One dark face is to cover a robot's deck and run up its mast, hiding cameras and lamps. Origin: base axis at floor level; x toward the mast.

It lies on a ledge, back at height 437.6 mm on the deck, curving up at 70.4 mm radius to x = 109.4 on the mast. A bezel frames it: front edge x = -71, corners 34 mm radius, sides y = ±113 on the deck, narrowing up the curve and on to ±74.9 at 760 mm. The head starts at 1,463 mm.

Behind it:
- lenses on y = 0 at 565, 1,015 and 1,355 mm, each needing 26 mm clear
- light strips at y = ±46, centred at 622.5, 847.5, 1,072.5 and 1,297.5, each lit over 176 mm
- M3 threads at y = ±23, heights 735, 960, 1,185 and 1,410
- nine deck lamps on the x and y axes: 11 mm at the centre, four of 7 at 14 mm, four of 4 at 25 mm.

A padded support under the deck takes 200 N. Temperature varies by 20 K. 150 a year.

A joint between deck and mast would show and collect dirt, so this is one sheet with one bend. Smoked polycarbonate, 2 mm thick, survives bags and knocks and bends hot over a form. A router cuts all the openings while it is flat; a laser would char their edges.

The outline leaves 0.6 mm to the bezel all round and 1.5 to the head. The bend follows the ledge, with 70.4 mm radius at the back of the sheet.

Smoked sheet would rob cameras and lamps of light, so it is cut away there. Three 26 mm holes take clear windows, eight slots of 16 x 176 mm take diffusers, and nine holes show the deck lamps.

Eight upright slots of 4 x 6 mm take the M3 screws, with 0.5 mm of play at each side and 1.5 mm above and below. The sheet stands on the deck's ledge, so it can only grow upward. The top screws are 972 mm above that ledge, and 20 K changes that by 972 x 65e-6 x 20 = 1.3 mm. At the top edge, 1,024 mm up, it is 1.3 mm too.

That is 0.8 mm more than the play in round 4 mm holes, and 0.9 mm more than a gap of 0.4 mm to the head, with which the sheet could jam and buckle. The slots and the gap of 1.5 mm leave 0.2 mm to spare. The screws are tightened only lightly, on nylon washers, so that the sheet can slide.

The part in build123d (millimetres):

```python
"""Panel."""

import functools
import math
from bisect import bisect
from build123d import *

BASE_R = 210
GLUE = 0.1  # bond line
HEAD_GAP = 1.5  # between panel and head: the panel grows upward by 1.3 in 20 K
CONE_Z = 316
DECK_Z = 434
SEAM_Z = 960
BAND_DRAFT = 1.1  # the base's radius is so much less at CONE_Z
DECK_X, DECK_HALF, DECK_CORNER = -79, 121, 42
FACE_X, SWEEP_R = 113, 74  # the flat face of the mast, and the curve in which the deck sweeps up into it
MAST_BACK, MAST_FULL, MAST_POWER = 191, 90, 2.8
SPLIT_X = FACE_X - SWEEP_R
CONE_R = BASE_R - BAND_DRAFT
ROWS = [
    (CONE_Z, -CONE_R, CONE_R, CONE_R, CONE_R, 2),
    (375, -144, 122, 163, 208, 2.25),
    (DECK_Z, DECK_X, DECK_CORNER, DECK_HALF, 205, 2.6),
    (470, -52, DECK_CORNER, 109, 203, 2.7),
    (510, -46, DECK_CORNER, 102, 201, MAST_POWER),
    (600, -46, DECK_CORNER, 94, 198, MAST_POWER),
    (760, -46, DECK_CORNER, MAST_FULL, 193, MAST_POWER),
    (900, -46, DECK_CORNER, MAST_FULL, MAST_BACK, MAST_POWER),
    (SEAM_Z, -46, DECK_CORNER, MAST_FULL, MAST_BACK, MAST_POWER),
]
BEZEL_W = 8
LEDGE_H = 3.4
BEZEL_JOINT_Z = 760  # from here up the bezel's sides are straight
PANEL_T, PANEL_PLAY = 2, 0.6
PANEL_SCREW_Y, PANEL_SLOT = 23, (4, 6)  # two at each height in RIBS_Z, upright: an M3 screw has 0.5 of play at each side, 1.5 above and below
PANEL_SEAT = GLUE + LEDGE_H + GLUE  # of the panel's back above the shells' edge
CROSS = [(0, 11), (14, 7), (25, 4)]  # lit marks on the deck: distance from the middle, diameter
HEAD_Z = 1463
FORMER_PITCH = 225
FORMERS_Z = [SEAM_Z + FORMER_PITCH * k for k in (-2, -1, 0, 1, 2)]
RIBS_Z = FORMERS_Z[1:]
STRIP_Y = 46
DIFFUSER = (16, 176)  # wide enough for four fifths of the light
CAMERAS_Z = (565, 1015, 1355)
LENS_WINDOW_D = 26
SWEEP_L = SWEEP_R * math.pi / 2


def around(angle, r):
    """The point at radius r, so many degrees round from -y toward the mast at +x."""
    return r * math.sin(math.radians(angle)), -r * math.cos(math.radians(angle))


def row_at(z):
    """The section's sizes at any height, on curves through ROWS that never overshoot."""
    rates = [[(v - u) / (b[0] - a[0]) for u, v in zip(a, b)] for a, b in zip(ROWS, ROWS[1:])]
    slopes = [rates[0], *([2 * p * q / (p + q) if p * q > 0 else 0 for p, q in zip(a, b)] for a, b in zip(rates, rates[1:])), rates[-1]]
    k = min(max(bisect([row[0] for row in ROWS], z) - 1, 0), len(ROWS) - 2)
    h = ROWS[k + 1][0] - ROWS[k][0]
    t = (z - ROWS[k][0]) / h
    return [(1 + 2 * t) * (1 - t) ** 2 * a + t * (1 - t) ** 2 * h * p + t * t * (3 - 2 * t) * b + t * t * (t - 1) * h * q for a, b, p, q in zip(ROWS[k], ROWS[k + 1], slopes[k], slopes[k + 1])]


def half_width(x, z):
    _, _, _, half, back, power = row_at(min(max(z, CONE_Z), SEAM_Z))
    return half * (1 - (max(x, 0) / back) ** power) ** (1 / power)


def bezel_place(s):
    """The bezel's outer edge, s along the shells' edge from the start of the sweep: z is square to the panel, x runs toward the top."""
    a = min(max(s, 0), SWEEP_L) / SWEEP_R
    x, z = SPLIT_X + SWEEP_R * math.sin(a) + min(s, 0), DECK_Z + SWEEP_R * (1 - math.cos(a)) + max(s - SWEEP_L, 0)
    y = DECK_HALF if s <= 0 else half_width(x, z) + DECK_HALF - half_width(SPLIT_X, DECK_Z)
    return Location((x, y, z), (0, -math.degrees(a), 0))


def run_at(z):
    return SWEEP_L + z - DECK_Z - SWEEP_R


def panel_half(s):
    return bezel_place(min(s, run_at(BEZEL_JOINT_Z))).position.Y - BEZEL_W - PANEL_PLAY


PANEL_TOP = HEAD_Z - HEAD_GAP
PANEL_FRONT, PANEL_CORNER = DECK_X + BEZEL_W + PANEL_PLAY, DECK_CORNER - BEZEL_W - PANEL_PLAY
PANEL_BACK_X, PANEL_BACK_Z = FACE_X - PANEL_SEAT, DECK_Z + PANEL_SEAT
SWEEP_RUNS = [SWEEP_L * k / 10 for k in range(11)]
TAPER_RUNS = [SWEEP_L + (run_at(BEZEL_JOINT_Z) - SWEEP_L) * k / 10 for k in range(11)]
CROSS_MARKS = [(0, 0, CROSS[0][1])] + [(*around(a, r), d) for r, d in CROSS[1:] for a in (0, 90, 180, 270)]
PANEL_SCREWS = [(y, z) for y in (-PANEL_SCREW_Y, PANEL_SCREW_Y) for z in RIBS_Z]
DIFFUSERS = [(y, z + FORMER_PITCH / 2) for y in (-STRIP_Y, STRIP_Y) for z in FORMERS_Z[:-1]]


@functools.cache
def make_panel():
    across = lambda s: Pos(0, -bezel_place(s).position.Y) * bezel_place(s) * Pos(0, 0, PANEL_SEAT + PANEL_T / 2) * Face.make_rect(2 * panel_half(s), PANEL_T, Plane.YZ)
    edge = [(panel_half(s), bezel_place(s).position.Z) for s in TAPER_RUNS]
    with BuildPart() as panel:
        with BuildSketch(Plane.XY.offset(PANEL_BACK_Z)) as deck:
            with Locations((PANEL_FRONT, 0)):
                Rectangle(SPLIT_X - PANEL_FRONT, 2 * panel_half(0), align=(Align.MIN, Align.CENTER))
            fillet(deck.vertices().group_by(Axis.X)[0], PANEL_CORNER)
            for x, y, d in CROSS_MARKS:
                with Locations((x, y)):
                    Circle(d / 2, mode=Mode.SUBTRACT)
        extrude(amount=PANEL_T)
        loft([across(s) for s in SWEEP_RUNS])
        with BuildSketch(Plane.YZ.offset(PANEL_BACK_X)):
            with BuildLine():
                for side in (-1, 1):
                    Spline(*((side * y, z) for y, z in edge))
                Line((-edge[0][0], edge[0][1]), edge[0])
                Polyline(edge[-1], (edge[-1][0], PANEL_TOP), (-edge[-1][0], PANEL_TOP), (-edge[-1][0], edge[-1][1]))
            make_face()
            with Locations(*((0, z) for z in CAMERAS_Z)):
                Circle(LENS_WINDOW_D / 2, mode=Mode.SUBTRACT)
            with Locations(*PANEL_SCREWS):
                SlotOverall(PANEL_SLOT[1], PANEL_SLOT[0], rotation=90, mode=Mode.SUBTRACT)
            with Locations(*DIFFUSERS):
                SlotOverall(DIFFUSER[1], DIFFUSER[0], rotation=90, mode=Mode.SUBTRACT)
        extrude(amount=PANEL_T, dir=(-1, 0, 0))
    return panel.part


result = make_panel()
```
